The outer wall of a column of three lockers in a delivery robot. One stands at each side of the cabinet, so 600 are needed a year.

Heights are above the ground; depth is from the wall's front edge.
- Locker floors at 447, 690 and 897 and a ceiling at 1,040, all 393 deep. Their 18 mm flanges lie against the wall's inner face, downward from the floors and upward from the ceiling.
- At the foot, a steel pan's flange stands outside the wall, from 383 to 418, and carries the cabinet.
- A 3 mm post, 75 wide, lies outside the front edge from 426 up. It takes the push on open doors.
- Hinge pins stand 8.5 ahead of the front edge. Their necks, 22 high, swing at 18 radius at heights 480, 640, 720, 848, 915 and 1,008. Two M4 screws hold each hinge through wall and post, 23.5 behind the front edge, 12 above and 12 below the hinge's height.
- Each locker carries 5 kg. The outer skin is fixed through the wall by M4 screws: 12 behind the front edge at 560, 784 and 960, and 341 behind it at 560 and 960.

Every neighbour brings its own flange, so the wall needs none. It is a flat sheet of 1.5 mm aluminium, and the laser does all the work. With no bends it has no hand: one part serves both sides.

It runs from 384, just above the bend in the pan, to 1,058, the top of the ceiling's flange. Floors and ceiling hold it at four heights and keep the thin sheet from buckling, and 50 N a locker is little for it. The post looks after the doors.

The hinge necks reach 9.5 behind the front edge. Six notches, 11.5 deep and 26 high, clear them by 2 all round. Rivet holes are 3.3 along the shelves and 4.1 where the pan and the post carry more. Screw holes for hinges and skin are 5.0 for M4, to take up the error of a riveted stack.

The part in FreeCAD (millimetres):

```python
"""Side wall, drawn where it stands at the cabinet's right: z is the height above the ground, y = 0 is the cabinet's middle, and the wall's front edge lies at y = -201."""

import FreeCAD as App
import Part
from FreeCAD import Vector

LINER = 1.52
BRACKET = 2.28
PLATE = 3.04
BEND_RADIUS = {LINER: 1.6, BRACKET: 2.5, PLATE: 4}
SKIN = 3
CLEAR = {3: 3.4, 4: 4.5, 5: 5.5, 6: 6.6, 8: 9}
RIVET_D = 3.2
BIG_RIVET_D = 4
RIVET_PLAY = 0.1
CABINET_X = 300
CABINET_Y = 220
SEAMS = (437, 680, 887, 1069)
PAN_Z = 378
WALL_GAP = 12
FIXING_Y = -189
REAR_FIXING_Y = 140
WALL_OUT = CABINET_X - SKIN - WALL_GAP
WALL_IN = WALL_OUT - LINER
POST_RIVET_YS = (-189, -174)
FRONT_Y, BACK_Y = -201, 192
LIP, RIVET_DROP, RIVET_PITCH = 18, 11, 140
LOCKER_Y = (FRONT_Y + BACK_Y) / 2
LOCKER_FLOOR_Z, *SHELF_ZS = (seam + 10 for seam in SEAMS[:3])
CEILING_Z = 1040
HINGE_Y = 10.5 - CABINET_Y
GOOSE_R = 18
GOOSE_H = 22
HINGE_SCREW = 32
HINGE_ZS = ((480, 640), (720, 848), (915, 1008))
LATCH_ZS = (560, 784, 960)
AFT = Vector(1, 0, 0)


def holes(places, d, reach=8):
    """Cutters along x through the wall at places (y, z)."""
    return [Part.makeCylinder(d / 2, 2 * reach, Vector(WALL_OUT - reach, y, z), AFT) for y, z in places]


def rounded_plate(x, y, z, t, width, height, radius):
    """A plate of thickness t from its low corner, with its four corners rounded."""
    plate = Part.makeBox(t, width, height, Vector(x, y, z))
    return plate.makeFillet(radius, [e for e in plate.Edges if e.BoundBox.XLength > t / 2])


def setback(t):
    return BEND_RADIUS[t] + t


RIVET_YS = (LOCKER_Y - RIVET_PITCH, LOCKER_Y, LOCKER_Y + RIVET_PITCH)
DECK_RIVET_ZS = (LOCKER_FLOOR_Z - RIVET_DROP, CEILING_Z + RIVET_DROP)
SHELF_RIVETS = [(y, z - RIVET_DROP) for z in SHELF_ZS for y in RIVET_YS[::2]]
WALL_RIVETS = [(y, z) for z in DECK_RIVET_ZS for y in RIVET_YS]
POST_RIVETS = [(y, z) for z in (*DECK_RIVET_ZS, *(z - RIVET_DROP for z in SHELF_ZS)) for y in POST_RIVET_YS]
PAN_RIVETS = [(y, PAN_Z + 25) for y in (-165, -55, 55, 165)]
FIXINGS = [(y, z) for y, zs in ((FIXING_Y, LATCH_ZS), (REAR_FIXING_Y, LATCH_ZS[::2])) for z in zs]
HINGES = [(HINGE_Y, z) for row in HINGE_ZS for z in row]
JAMB_SCREWS = [(y + HINGE_SCREW, z + dz) for y, z in HINGES for dz in (-12, 12)]


def rivet_holes(places, d=RIVET_D):
    return holes(places, d + RIVET_PLAY, 7)


def hinge_notches(x, t):
    """The hinges' necks swing through these."""
    width, height = 2 * GOOSE_R + 4, GOOSE_H + 4
    return [rounded_plate(x - 1, y - width / 2, z - height / 2, t + 2, width, height, 2) for y, z in HINGES]


low, high = PAN_Z + setback(BRACKET) + 1, CEILING_Z + LIP
wall = rounded_plate(WALL_IN, FRONT_Y, low, LINER, BACK_Y - FRONT_Y, high - low, 3)
wall = wall.cut(rivet_holes(SHELF_RIVETS + WALL_RIVETS))
wall = wall.cut(rivet_holes(PAN_RIVETS + POST_RIVETS, BIG_RIVET_D))
wall = wall.cut(holes(JAMB_SCREWS + FIXINGS, CLEAR[4] + 0.5))
wall = wall.cut(hinge_notches(WALL_IN, LINER))

result = wall
Part.show(result)
```
